Eight pipette pistons hang from one bar that moves 14 mm up and 2.5 mm down from zero, bends less than 0.05 mm under 0.5 N of drag at each, and survives autoclaving at 121 °C; 5,000 a year. In mm from the pushrod's axis and the bar's top face, the 1.0 pistons with 2.2 heads stand at 9 pitch, centred, free to shift 0.1 sideways; the pushrod's 4.4 foot has a 1.8 screw hole, a bearing 4.54 x 14 sits at (9, 5.7 back) from 10 below to 4 above, and two flat spring clips have holes at ±9 and ±27, 6.8 forward, and lie 0.3 above the face. At -31.5, rails 9.35 forward and 4.15 back stop rotation; at zero, stops wait 12.5 below and 18 above at the bearing, and screw bosses at ±27 reach to 10.4 below.

Stiffness decides the section. A plain plate 13.2 x 2.5 mm would bend 0.5 x 31.5³ / (3 x 3,200 x 17.2) = 0.09 mm under the outer piston's drag alone. Two webs reaching 10 mm below the top face make the middle about twenty times stiffer. They taper toward the ends, since at full depth they would hit the screw bosses at the bottom of the stroke.

PEI keeps its stiffness in the autoclave, and moulding brings webs, pads and holes in one shot. The bearing's seat is moulded undersize and reamed to 4.5 mm, square to the top face, because a tapered moulded hole would let the bearing lean. Its boss is 14 mm long, and its ends meet the stops.

The piston holes are 1.3 mm, so each piston can follow its own seal. Four pads 0.3 mm high carry the clips, with holes for tapping screws. The bar's edges run 0.15 mm off the rails.

The model, in OpenSCAD:

```openscad
// Piston bar. Origin on its top face.

$fn = 96;

PILOT = 1.8;
SCREW_HOLE = 2.4;
PITCH = 9;  // SBS pitch of 96-well plates and tip racks
CHANNELS = [for (k = [0:7]) (k - 3.5) * PITCH];
PISTON_D = 1;
BAR_END = 34;
BAR_FRONT = -9.2;
BAR_BACK = 4;
BAR_T = 2.5;
CLIP_PAD = 0.3;
CLIP_Y = -6.8;
GUIDE_X = PITCH;
GUIDE_Y = 5.7;
BEARING_SEAT = 4.5;
BEARING_L = 14;
BEARING_AT = -10;
CLIP_SCREWS = [for (k = [-3, -1, 1, 3]) [k * PITCH, CLIP_Y]];
eps = 0.01;

// A profile of (r, z) points, revolved about Z.
module turned(points) {
    rotate_extrude() polygon(points);
}

module bore(x, y, d, z0, z1) {
    translate([x, y, z0]) cylinder(d = d, h = z1 - z0);
}

module webs() {
    intersection() {
        for (y = [CLIP_Y, 3])
            translate([-BAR_END, y, 0])
                rotate([90, 0, 90])
                    linear_extrude(2 * BAR_END)
                        polygon([[-0.7, 0], [-0.55, BEARING_AT], [0.55, BEARING_AT], [0.7, 0]]);
        rotate([90, 0, 0])
            linear_extrude(16, center = true)
                polygon([
                    [-BAR_END, 0], [-BAR_END, -BAR_T], [-4, BEARING_AT],
                    [4, BEARING_AT], [BAR_END, -BAR_T], [BAR_END, 0]
                ]);
    }
}

module clip_boss() {
    turned([[0, -7.7], [2.15, -7.7], [2.25, 0], [2.25, CLIP_PAD], [0, CLIP_PAD]]);
}

module clip_pilot() {
    turned([
        [0, -6.7], [PILOT / 2 - 0.08, -6.7], [PILOT / 2, CLIP_PAD],
        [PILOT / 2, CLIP_PAD + eps], [0, CLIP_PAD + eps]
    ]);
}

module guide() {
    turned([
        [0, BEARING_AT], [3.55, BEARING_AT], [3.65, 0],
        [3.6, BEARING_AT + BEARING_L], [0, BEARING_AT + BEARING_L]
    ]);
}

difference() {
    union() {
        webs();
        translate([-BAR_END, BAR_FRONT, -BAR_T])
            cube([2 * BAR_END, BAR_BACK - BAR_FRONT, BAR_T]);
        for (p = CLIP_SCREWS) translate(p) clip_boss();
        translate([GUIDE_X, GUIDE_Y, 0]) guide();
    }
    for (p = CLIP_SCREWS) translate(p) clip_pilot();
    for (x = CHANNELS) bore(x, 0, PISTON_D + 0.3, -3, 1);
    bore(0, 0, SCREW_HOLE, -3, 1);
    bore(GUIDE_X, GUIDE_Y, BEARING_SEAT, -11, 5);
}
```
